Two ball bearings, mounted back to back, carry the nose of a grinding spindle. This ring sits between their inner rings and sets the preload.

- Shaft journal: 25.005 mm.
- Inner rings: 30 mm across at the faces that touch the spacer.
- The matching spacer between the outer rings is 4.00 mm long in the nominal unit.
- The pair's end play under 30 N is nominally 0.12 mm. It differs from pair to pair and is measured for each, with each bearing pressed on a mandrel of its journal's measured size. Loose bearings show more play, and a ring ground to that would overload the pair.
- Wanted preload when cold: 30 N.
- A nut clamps the inner rings and this spacer together with about 7 kN.
- Speed up to 16,000 rpm.

The preload comes from a difference in length. If this ring is shorter than the outer one by the end play measured under 30 N, clamping the inner rings together closes that play and leaves 30 N in the pair. The nominal length is therefore 4.00 - 0.12 = 3.88 mm.

No stock length fits every pair. The ring is turned from 100Cr6 0.35 mm longer than drawn, to 4.23 mm, because the outer spacer is ground longer where the bearings are narrow. It is then hardened, and ground to each measured pair and its outer spacer. Hard faces keep that length under the clamping force and let the grinder hold 0.002 mm, in length and in parallelism. The preload needs this: under 30 N the balls and races of the pair yield only about 0.006 mm. A ring 0.01 mm too short would give roughly four times the preload, and one 0.01 mm too long would leave play.

The outside is 30 mm, level with the inner rings' faces, so it cannot touch the seals. The bore is 25.04 mm and slides over the journal. After the 0.3 mm chamfers, about 160 mm² carries the load: 7,000 / 160 = 44 MPa, far below what hardened steel bears.

The model, in CadQuery:

```python
"""Inner spacer."""

import cadquery as cq

EDGE = 0.3  # broken edges
FRONT_BORE = 25
FRONT_INNER_LAND = 30
SLIP = 0.04  # play of spigots and spacers
SPACER_L, SPACER_OFFSET = 4, 0.12

# XZ faces -Y, so a negative length builds towards +Y
result = (
    cq.Workplane("XZ")
    .circle(FRONT_INNER_LAND / 2)
    .circle((FRONT_BORE + SLIP) / 2)
    .extrude(-(SPACER_L - SPACER_OFFSET))
    .edges("%CIRCLE")
    .chamfer(EDGE)
)
```
